Design the drawer that carries a robot's battery, so that a gloved hand can change it in a cave. One per robot, five robots a year.

Datum: x along the drawer towards the way out, y to the left looking that way, z up from the deck it slides on. The guide's slot is 55.6 mm wide, upright for 1.1 mm, then leaning in at 45 degrees by 2.8 mm; the rails are 5 mm high. They run from a stop at x = -55 to x = 97. The deck ends at x = 122 and has an M3 nut at (113, -18) for a thumb screw.

The pack is 140 x 44 x 26 mm and 0.38 kg, centred at x = 18. It lies on foam that squeezes to 1.4 mm, held by two hook and loop straps 16 mm wide, 1 mm thick and 200 mm long as bought. Cables hang down to z = 31.6 above it.

Height is tight. Foam, pack and strap take 28.4 mm of the 31.6 mm, so the floor can be 2.4 mm and still leave 0.8 mm under the cables. The straps must not add to that below, so they run in grooves 1.2 mm deep under the floor and come up through slots beside the pack.

The 0.8 mm holds only under a single layer of strap. Where a strap laps over itself on top of the pack it reaches z = 31.8 and fouls the cables by 0.2 mm. One turn takes about 148 mm, so at 200 mm the lap is too long for the pack's side. Cut the straps to 165 mm and close them on the side, above the tray's 5 mm edge, where the lap of about 17 mm has room.

The tray is printed in PETG, lying on its floor, with support only in the grooves. Its edges follow the slot at 55 mm wide, 0.3 mm less a side, and the 45 degree slopes hold it down. The rear corners are cut off to find the slot by feel.

End walls 12 mm high and 2.7 mm thick stop the pack from sliding, with 0.3 mm of play at each end.

The tray is 176 mm long and ends at x = 121, just inside the deck's edge. At the front stand a grip, 22 mm wide and 14 mm high, and beside it the 3.4 mm hole for the thumb screw.

CAD program (build123d, mm):

```python
"""Battery tray. A drawer. The pack is strapped in on the bench, between two end walls; the straps lie in grooves under the floor."""

from build123d import *

M3_CLEAR = 3.4
BATTERY = (140, 44, 26)
BATTERY_X = 18
STRAP_X, STRAP_W, STRAP_T, STRAP_GROOVE = 38, 16, 1, 1.2
TRAY_X, TRAY_W, TRAY_T, TRAY_WALL_H, TRAY_NOSE = (-55, 121), 55, 2.4, 12, 6
DOVETAIL, DOVETAIL_Z, TRAY_PLAY, GRIP, GRIP_Y = 2.8, 1, 0.3, (4, 22, 14), 13
LOCK_AT = Pos(113, -18)
GUIDE_H = 5
ON_FLOOR = (Align.CENTER, Align.CENTER, Align.MIN)
STRAPS = [Pos(BATTERY_X + side * STRAP_X, 0) for side in (-1, 1)]


def dovetail(play):
    """The section of the battery tray, whose edges slope in at 45 degrees; X runs across."""
    half, low = TRAY_W / 2 + play, DOVETAIL_Z + 0.4 * play
    edge = [(half, 0), (half, low), (half - DOVETAIL, low + DOVETAIL), (half - DOVETAIL, GUIDE_H)]
    with BuildSketch() as section:
        Polygon(*edge, *[(-x, y) for x, y in reversed(edge)], align=None)
    return section.sketch


section, (back, front) = dovetail(0), TRAY_X
with BuildPart() as tray:
    with BuildSketch(Plane.YZ.offset(back)):
        add(section)
        with Locations((0, TRAY_T)):
            Rectangle(BATTERY[1] + 2 * TRAY_PLAY, GUIDE_H, align=(Align.CENTER, Align.MIN), mode=Mode.SUBTRACT)
    extrude(amount=front - back)
    with Locations(*[Pos(back, side * TRAY_W / 2) * Rot(0, 0, 45) for side in (-1, 1)]):  # lead-in
        Box(TRAY_NOSE, TRAY_NOSE, GUIDE_H, align=ON_FLOOR, mode=Mode.SUBTRACT)
    wall = BATTERY_X - BATTERY[0] / 2 - TRAY_PLAY - back
    with Locations(*[(BATTERY_X + side * (BATTERY_X - back - wall / 2), 0) for side in (-1, 1)]):
        Box(wall, BATTERY[1], TRAY_WALL_H, align=ON_FLOOR)
    with Locations((front - GRIP[0] / 2, GRIP_Y)):
        Box(*GRIP, align=ON_FLOOR)
    with Locations(*STRAPS):
        Box(STRAP_W + 2, BATTERY[1], STRAP_GROOVE, align=ON_FLOOR, mode=Mode.SUBTRACT)
        with Locations(*[(0, side * (BATTERY[1] + 1.5 * STRAP_T) / 2) for side in (-1, 1)]):
            Box(STRAP_W + 2, 1.5 * STRAP_T, GUIDE_H, align=ON_FLOOR, mode=Mode.SUBTRACT)
    with Locations(LOCK_AT):
        Hole(M3_CLEAR / 2)

result = tray.part
```
